- The hand of a reception robot that waves and points. It has no moving fingers and must look friendly from a few metres.
- It is the end of an arm with small motors, so every gram counts. It carries 0.2 kg at most.
- Datum: the lower end of a 16 mm aluminium rod that comes down from the forearm.
- An M4 thread crosses the rod 12 mm above its end, pointing to the palm side.
- A wrist ring, 58 mm across, ends 58 mm above the datum. The hand starts there.
- A separate palm piece in another colour closes the inner side, from 42 mm above the datum down to the tip. It bears on the hand 10.5 mm from the rod's axis and shares the M4 screw. Its edge meets the hand's in a plane 2 mm from that axis, toward the back of the hand.
- One shape serves left and right.
- Touched by guests, indoors, 200 a year.

A mitten reads as a hand and has nothing to break or pinch. It is 110 mm long and up to 74 mm wide, curved on all sides, and hollow with a 2.5 mm wall to spare the arm's motors. Only the end face under the wrist ring is thinner, about 1.2 mm, where it spans the 4 mm or less between skin and socket. Two hands a robot don't earn a mould for such a shape, so it is sintered in PA12, sanded and painted.

The rod enters a socket 22 mm across with a 16.2 mm bore. Sintering holds such a bore only to about 0.3 mm, so one that comes out tight is reamed until the rod slides in. The socket's floor, 2.5 mm thick, lies 0.5 mm below the rod's end. A 3 mm rib ties the socket to the back of the hand, so a load at the tip doesn't rest on the thin skin alone.

On the palm side the shell is cut away below the wrist. There the socket has a flat 10.5 mm from the axis, where the palm piece seats. One screw through palm and socket into the rod holds everything and stops the hand turning.

CAD program (CadQuery, mm):

```python
"""Hand. The rod's axis is x = y = 0; its lower end, the datum, lies at z = -312, as z = 0 is the elbow's axis. The palm faces -y."""

import math
import cadquery as cq

WRIST_Z = -232
HAND = [(-364, -7, 11, 16, 2.4, 2.4), (-360, -14, 18, 27, 2.6, 2.8), (-349, -19, 23, 35, 2.8, 3.2), (-330, -21, 26, 37, 2.8, 3.4), (-300, -21, 27, 35, 2.8, 3.4),
        (-276, -18, 29, 29, 2.6, 3), (-265, -16, 27, 22, 2.3, 2.5), (-254, -15, 17, 16, 2, 2)]  # palm side, back side
PRINTED = 2.5
CLEAR = {3: 3.4, 4: 4.5, 5: 5.5, 6: 6.6, 8: 9}  # ISO 273
ROD_D = 16
ROD_END = -312
PALM_SCREW = -300
PALM_SEAT = -10.5
FAR = 2000


def block(x0=-FAR, x1=FAR, y0=-FAR, y1=FAR, z0=-FAR, z1=FAR):
    """A box between faces; those left out lie far away."""
    return cq.Workplane("XY", origin=(x0, y0, z0)).box(x1 - x0, y1 - y0, z1 - z0, centered=False)


def rod(d, top, length):
    """An upright cylinder, from its top down."""
    return cq.Workplane("XY", origin=(0, 0, top)).circle(d / 2).extrude(-length)


def fair(rows):
    """A curve through the rows that never overshoots them, as a function from 0 to 1."""
    steps = [math.hypot(b[0] - a[0], max(abs(v - u) for u, v in zip(a[1:4], b[1:4]))) for a, b in zip(rows, rows[1:])]
    rates = [[(v - u) / h for u, v in zip(a, b)] for a, b, h in zip(rows, rows[1:], steps)]
    slopes = [rates[0], *([2 * p * q / (p + q) if p * q > 0 else 0 for p, q in zip(a, b)] for a, b in zip(rates, rates[1:])), rates[-1]]

    def row(part):
        s, k = part * sum(steps), 0
        while k < len(steps) - 1 and s > steps[k]:
            s, k = s - steps[k], k + 1
        t, h = s / steps[k], steps[k]
        return [(1 + 2 * t) * (1 - t) ** 2 * a + t * (1 - t) ** 2 * h * p + t * t * (3 - 2 * t) * b + t * t * (t - 1) * h * q
                for a, b, p, q in zip(rows[k], rows[k + 1], slopes[k], slopes[k + 1])]
    return row


def oval(row, mid, turn):
    """A point of one row's outline, which is widest at x = mid."""
    z, front, rear, half, n_front, n_rear = row
    c, s = math.cos(turn), math.sin(turn)
    n = n_rear if c > 0 else n_front
    r = (abs(c) ** n + abs(s) ** n) ** (-1 / n)
    x = (rear - mid if c > 0 else mid - front) * r * c
    return cq.Vector(mid + x, half * r * s, z)


def hull(rows, mid=0, wall=0, rings=24, points=40):
    """The smooth solid through the rows; with a wall, the one that lies so far inside it."""
    row, wires = fair(rows), []
    for i in range(rings + 1):
        part, ring = i / rings, []
        for k in range(points):
            turn = 2 * math.pi * k / points
            round_way = oval(row(part), mid, turn + 0.02) - oval(row(part), mid, turn - 0.02)
            up_way = oval(row(part + 0.006), mid, turn) - oval(row(part - 0.006), mid, turn)
            ring.append(oval(row(part), mid, turn) - round_way.cross(up_way).normalized() * wall)
        if i in (0, rings):
            level = sum(p.z for p in ring) / points
            ring = [cq.Vector(p.x, p.y, level) for p in ring]
        wires.append(cq.Wire.assembleEdges([cq.Edge.makeSpline(ring, periodic=True, parameters=list(range(points + 1)))]))
    return cq.Workplane(obj=cq.Solid.makeLoft(wires))


def hand_body(wall=0):
    """Its back is toward +y."""
    return hull(HAND, 2, wall, rings=18, points=24).rotate((0, 0, 0), (0, 0, 1), 90)


PALM_TOP, SOCKET_D = -270, ROD_D + 6

room = (
    hand_body(PRINTED)
    .cut(rod(SOCKET_D, WRIST_Z, WRIST_Z - ROD_END + 3))
    .cut(block(-1.5, 1.5, 0, 40, ROD_END, WRIST_Z))  # rib
)
palm_screw = cq.Workplane("XZ", origin=(0, 0, PALM_SCREW)).circle(CLEAR[4] / 2).extrude(20)
hand = (
    hand_body()
    .cut(room)
    .cut(block(y1=2, z1=PALM_TOP))
    .union(rod(SOCKET_D, PALM_TOP + 1, PALM_TOP - ROD_END + 4))
    .cut(rod(ROD_D + 0.2, WRIST_Z, WRIST_Z - ROD_END + 0.5))
    .cut(palm_screw)
    .cut(block(y1=PALM_SEAT, z1=PALM_TOP - 15))
)

result = hand
```
